This gear sits on a servo and turns a robot head's neck post through an equal gear. Datum: the servo's axis at the top face of its output disc.

- Output disc: 20 mm across, with a centring spigot 5.95 mm in diameter and 2 mm high, and four M3 threads, 4 mm deep, on a 14 mm circle.
- Mating gear: aluminium, module 1, 48 teeth, 20° pressure angle, 6 mm wide, starting level with the disc's face. Its axis is 48 mm away.
- Ratio 1:1.
- Torque: 1.5 N·m when the servo stalls.
- A cover lies 9.5 mm above the disc's face.
- Runs dry indoors, back and forth over half a turn. Little play is wanted, as it shows at the face.
- Quantity: 6 a year.

Ratio and centre distance settle the teeth: 48 of module 1. At stall they carry 1.5 / 0.024 = 62.5 N. By the Lewis formula that is 62.5 / (6 × 1 × 0.4) = 26 MPa at the root, which free-cutting brass bears easily. Brass also runs better dry against aluminium than aluminium would against itself.

The gear is 6 mm wide, like its mate. M3 × 10 screws then reach just through the 4 mm disc, and their low heads stay under the cover.

Rim, one face and the 6 mm bore are turned in one chucking, and the teeth are hobbed on that bore. So they run true to the spigot that centres the gear, while the four 3.4 mm screw holes only clamp. Each tooth is 0.08 mm thinner than nominal, enough to keep the pair from binding without much play at the face. A flat disc needs no hub here, since the servo's own disc backs it.

The model, in CadQuery:

```python
"""Servo gear."""

import math
import cadquery as cq

DISC_PCD = 14
MODULE = 1
TEETH = 48
GEAR_W = 6
BACKLASH = 0.08
PILOT_D = 6


def polar(radius, angle):
    return radius * math.cos(math.radians(angle)), radius * math.sin(math.radians(angle))


GEAR_SCREWS = [polar(DISC_PCD / 2, 90 * k) for k in range(4)]


def gear_outline():
    """Involute teeth, 20 degrees, one of them on X."""
    pitch = MODULE * TEETH / 2
    base = pitch * math.cos(math.radians(20))
    involute = lambda r: math.degrees(math.sqrt((r / base) ** 2 - 1) - math.acos(base / r))
    flank = [
        (r, 90 / TEETH - math.degrees(BACKLASH / 2 / pitch) + involute(pitch) - involute(r))
        for r in (pitch - 1.25 * MODULE, pitch, pitch + MODULE)
    ]
    step = 360 / TEETH
    outline = cq.Workplane("XY")
    for k in range(TEETH):
        rise = [polar(r, k * step - a) for r, a in flank]
        fall = [polar(r, k * step + a) for r, a in flank[::-1]]
        outline = outline.moveTo(*rise[0]) if k == 0 else outline.lineTo(*rise[0])
        outline = (
            outline.threePointArc(rise[1], rise[2])
            .threePointArc(polar(flank[-1][0], k * step), fall[0])
            .threePointArc(fall[1], fall[2])
        )
    return outline.close()


gear = (
    gear_outline()
    .extrude(GEAR_W)
    .faces(">Z")
    .workplane(origin=(0, 0, GEAR_W))
    .hole(PILOT_D)
    .pushPoints(GEAR_SCREWS)
    .hole(3.4)
)

result = gear
```
